- Job: moves helium in the second stage of a cryopump's refrigerator, and holds its regenerator, 130 g of 0.25 mm lead spheres between screens.
- Cylinder: 24 mm bore; heights count from its cold floor. The stroke is 25 mm, at 72 rpm.
- A trunnion drives it from above. At the lowest point their joint face stands 95.5 mm up, and the displacer must clear the floor by 1 mm.
- The trunnion's spigot is 17.9 mm across and 10 mm long. A 3 x 22 mm pin crosses it 5 mm below the joint. Piston rings, 21.5 mm inside, rest on the joint face.
- Gas enters through the trunnion, leaves below the shot and must sweep the cylinder wall, which is sleeved in copper up to 35 mm.
- Temperature: 65 to 80 K above, 10 to 20 K below. Pressure swings from 0.7 to 2.0 MPa, inside and out alike.
- 600 a year, each to run 10,000 hours.

A displacer joins a warm end to a cold one, so it must conduct little. I turn it from phenolic rod: 0.3 W/m K x 187 mm² x 60 K / 85 mm = 0.04 W through the wall.

- **Shot space, 18 mm bore.** Lead packs to about 60%, so 130 g needs 130 / (11.3 x 0.6) = 19 cm³. The 74.5 mm below the spigot gives that, and the wall is still 2.85 mm.
- **Outside, 23.7 mm.** It runs 0.15 mm clear a side, so little gas lies idle beside the shot.
- **Length, 94.5 mm.** This leaves the 1 mm at the floor.
- **Gas exit.** Below the shot the bore narrows to 14 mm, and the ledge carries the lower screen. Four 2.5 mm ports lead out, 8 mm above the bottom. The foot is 22.8 mm across, so gas runs down a 0.6 mm gap. The port centres travel from 9 to 34 mm above the floor, inside the copper sleeve.
- **Pin hole, 2.98 mm.** It grips the pin, whose ends stay 0.85 mm below the surface.

The part in build123d (millimetres):

```python
"""Small displacer, warm end up. z = 0 is its own bottom, which stands 1 mm above the cold floor at the lowest point.

The Z_ heights only give the length: they count from a zero 76 mm below the cold floor, at mid stroke.
"""

from math import cos, radians, sin
from build123d import *

PIN_FIT = 0.02
EDGE = 0.5
Z_FLOOR_1 = 206
BORE_2 = 24
Z_FLOOR_2 = 76
THROW, END_GAP, RUN_GAP, GAS_GAP, GAS_TAPER = 12.5, 1, 0.3, 1.2, 2
Z_LARGE = Z_FLOOR_1 + END_GAP + THROW
Z_SMALL = Z_FLOOR_2 + END_GAP + THROW
SEAL_W = 3.5
MATRIX_2, PLENUM_2, FLOOR_2, GAS_2_D = 18, (14, 4), 6, 2.5
TRUNNION_L = 32
TRUNNION_PLUG = 10
PIN_D = 3
SMALL_L = Z_LARGE - TRUNNION_L - SEAL_W - Z_SMALL
GAS_ANGLES = (45, 135, 225, 315)


def polar(radius, angle):
    return radius * cos(radians(angle)), radius * sin(radians(angle))


CENTRE = [(0, 0)]


def turned(*steps, z=0, mode=Mode.ADD):
    """Round steps along +z, each (diameter, length) or a cone (diameter, end diameter, length)."""
    points = [(0, z)]
    for *diameters, length in steps:
        points += [(diameters[0] / 2, z), (diameters[-1] / 2, z + length)]
        z += length
    with BuildSketch(Plane.XZ) as half:
        Polygon(*dict.fromkeys(points), (0, z), align=None)
    revolve(half.sketch, Axis.Z, mode=mode)


def led_in(d, length, edge=EDGE):
    """A step that starts with a chamfer."""
    return (d - 2 * edge, d, edge), (d, length - edge)


def holes(face, places, *steps):
    """Stepped holes into a face, each step (diameter, depth from the face)."""
    with Locations(*[face.location * Pos(*place) for place in places]):
        for d, depth in steps:
            Cylinder(d / 2, depth, align=(Align.CENTER, Align.CENTER, Align.MAX), mode=Mode.SUBTRACT)


def top(z):
    return Plane.XY.offset(z)


def flank(radius, angle, z):
    """A face that looks outward from the z axis."""
    return Plane((*polar(radius, angle), z), (0, 0, 1), (*polar(1, angle), 0))


def displacer(bore, length, matrix, plenum, floor, port):
    """A cup for the regenerator. Gas leaves by four ports and runs down the relieved end, along the heat station."""
    foot = floor + plenum[1]
    turned(*led_in(bore - GAS_GAP, foot, 1), (bore - GAS_GAP, bore - RUN_GAP, GAS_TAPER), (bore - RUN_GAP, length - foot - GAS_TAPER))
    holes(top(length), CENTRE, (matrix, length - foot), (plenum[0], length - floor))
    for angle in GAS_ANGLES:
        holes(flank(bore / 2, angle, floor + plenum[1] / 2), CENTRE, (port, bore / 3))


with BuildPart() as p:
    displacer(BORE_2, SMALL_L, MATRIX_2, PLENUM_2, FLOOR_2, GAS_2_D)
    holes(flank(BORE_2 / 2, 0, SMALL_L - TRUNNION_PLUG / 2), CENTRE, (PIN_D - PIN_FIT, BORE_2))

result = p.part
```
